In a toy quadcopter, loose leads lie right above the bay that the battery slides into. This part keeps them apart and guides the battery's top, which passes at z = 14.0 mm (z up from the floor, y forward).

It goes up into the chassis' skirt, whose inner faces are 11.95 mm either side of the middle and whose lower edge is at z = 14.3. Webs above it end at z = 15.0. Four arm channels, 3.3 mm wide, open into the skirt at (±12.7, 12.7) and (±12.7, −23), swept 22° and 10°. A cover fitted later puts its 0.75 mm side walls under the skirt. At the tail, a boss at (0, −44.7) ends at z = 16.3 for a 1.4 × 5 mm screw with a head 1.16 mm high, and two 3.8 mm lamp flanges near (±8.4, −43.4) need room. The cover also has two horns, which stand in the skirt from y = 29.9 to 30.7 and reach up to z = 15.5; ahead of them the leads of the battery's socket rise. Quantity: 100,000 a year.

The load is only a battery rubbing past, so a flat polypropylene plate 0.7 mm thick is enough. It fills the height between the skirt's edge and the webs, which back it up. Polypropylene also slides well. The plate follows the skirt with 0.15 mm of play and stops at y = 29.5, 0.4 mm short of the cover's horns.

One screw can hold it because the later cover does the rest. Four tabs, 3.0 mm wide, reach into the arm channels and are trapped on top of the cover's side walls.

The screw sits at the tail in a well 1.3 mm deep, so its head stays above the plate's underside and the battery cannot catch on it. The well's floor meets the boss at z = 16.3. Two cut-outs in the tail edge clear the lamp flanges. The underside is flat, so the mould parts there, with a pin for the well.

CAD program (build123d, mm):

```python
"""Bay roof. Flush in the chassis' skirt. Its four tabs lie in the arms' mouths, on the belly's walls; a sunk screw holds its tail."""

import math
from build123d import *

SEAM = 14.3  # belly cover meets chassis
GAP = 0.2  # between mouldings that lie side by side
GLUE_LINE = 0.05
ROTOR_X = 58
ROTOR_Y = 31
ROTORS = {  # side, end, hand (1 turns anticlockwise from above), blade angle, sweep of the arm
    "front right": (1, 1, 1, 30, 22),
    "rear right": (1, -1, -1, -50, 10),
    "rear left": (-1, -1, 1, -40, 10),
    "front left": (-1, 1, -1, 130, 22),
}
FRAME_WALL = 0.75
HULL_X = 12.7
HULL_Y = (-55.5, 44)
SENSOR_SPLAY = 35  # the lamps sit in facets of the skirt, turned so many degrees from straight ahead or straight back
FACET_SLOPE = math.tan(math.radians(SENSOR_SPLAY))
TAIL_FACET = [(5.6, -47, 1.3), (HULL_X, -47 + (HULL_X - 5.6) * FACET_SLOPE, 3.5)]
NOSE_FACET = [(10.2, HULL_Y[1] - (10.2 - 4.6) * FACET_SLOPE, 3.5), (4.6, HULL_Y[1], 3.5)]
NOSE_EDGE = [(HULL_X, 30, 12), *NOSE_FACET]
CHASSIS_EDGE = [(4.8, HULL_Y[0], 1.3), *TAIL_FACET, *NOSE_EDGE]
ARM_W = 4.8
ROOF_T = 0.7
ROOF_PLAY = 0.15  # inside the skirt
ROOF_SCREW_Y = -44.7
ROOF_WELL = (3, 1.3)  # sinks the screw's head: across, deep
LAMP_FLANGE = (3.8, 1)
CLEAR_D = 1.8
PACK_Y = (-27.7, 29.5)
ON_FLOOR = (Align.CENTER, Align.CENTER, Align.MIN)


def level(z):
    return Plane.XY.offset(z)


def inset_corners(corners, inset, closed=False):
    """Corners (x, y, radius) of an outline that runs clockwise, moved inward."""
    out = []
    for k, (x, y, r) in enumerate(corners):
        here = Vector(x, y)
        before = (here - Vector(*corners[k - 1][:2])).normalized() if k or closed else None
        after = (Vector(*corners[(k + 1) % len(corners)][:2]) - here).normalized() if k + 1 < len(corners) or closed else None
        a, b = (Vector(v.Y, -v.X) for v in (before or after, after or before))
        moved = here + (a + b) * (inset / (1 + a.dot(b)))
        out.append((moved.X, moved.Y, r + math.copysign(1, a.cross(b).Z) * inset))
    return out


def rotor_place(name, z=0):
    """On the rotor's axis, with x along the arm toward the body."""
    side, end, _, _, sweep_angle = ROTORS[name]
    a = math.radians(sweep_angle)
    return Location((side * ROTOR_X, end * ROTOR_Y, z), (0, 0, math.degrees(math.atan2(-end * math.sin(a), -side * math.cos(a)))))


def arm_reach(name, x):
    """Along the arm from the rotor to that distance from the middle."""
    return (ROTOR_X - x) / math.cos(math.radians(ROTORS[name][4]))


def chassis_plan(inset=0.0, edge=CHASSIS_EDGE):
    corners = inset_corners(edge[::-1] + [(-x, y, r) for x, y, r in edge], inset, closed=True)
    with BuildSketch() as plan:
        with BuildLine():
            FilletPolyline([c[:2] for c in corners[::-1]], radius=[c[2] for c in corners[::-1]], close=True)
        make_face()
    return plan.sketch


def skirt_spot(end, side):
    """On the skirt's inner face at floor level, with y outward: the middle of the nose (end 1) or tail (end -1), or the facet on that side of it."""
    a, b = NOSE_FACET if end > 0 else TAIL_FACET
    at = (side * (a[0] + b[0]) / 2, (a[1] + b[1]) / 2) if side else (0, HULL_Y[end > 0])
    return Location((*at, 0), (0, 0, 90 - 90 * end - side * end * SENSOR_SPLAY)) * Pos(0, -FRAME_WALL - 2 * GLUE_LINE)


ROOF_BOSS_Z = SEAM + ROOF_WELL[1] + ROOF_T

well_d, well_deep = ROOF_WELL
with BuildPart() as roof:
    with BuildSketch(level(SEAM)):
        add(chassis_plan(FRAME_WALL + ROOF_PLAY))
        with Locations((0, PACK_Y[1])):
            Rectangle(2 * HULL_X, HULL_Y[1], align=(Align.CENTER, Align.MIN), mode=Mode.SUBTRACT)
        with Locations(*[rotor_place(name) * Pos(arm_reach(name, HULL_X - 0.5), 0) for name in ROTORS]):
            RectangleRounded(3, ARM_W - 2 * FRAME_WALL - 2 * ROOF_PLAY, 0.5)
        with Locations(*[skirt_spot(-1, side) for side in (1, -1)]):  # room for the lamps' flanges
            RectangleRounded(LAMP_FLANGE[0], 2 * (LAMP_FLANGE[1] + GAP), 0.3, mode=Mode.SUBTRACT)
    extrude(amount=ROOF_T)
    with Locations((0, ROOF_SCREW_Y, SEAM)):
        Cone(well_d / 2 + ROOF_T + 0.1, well_d / 2 + ROOF_T, ROOF_BOSS_Z - SEAM, align=ON_FLOOR)
        Cone(well_d / 2 + 0.05, well_d / 2, well_deep, align=ON_FLOOR, mode=Mode.SUBTRACT)
        Cylinder(CLEAR_D / 2, ROOF_BOSS_Z - SEAM, align=ON_FLOOR, mode=Mode.SUBTRACT)

result = roof.part
```
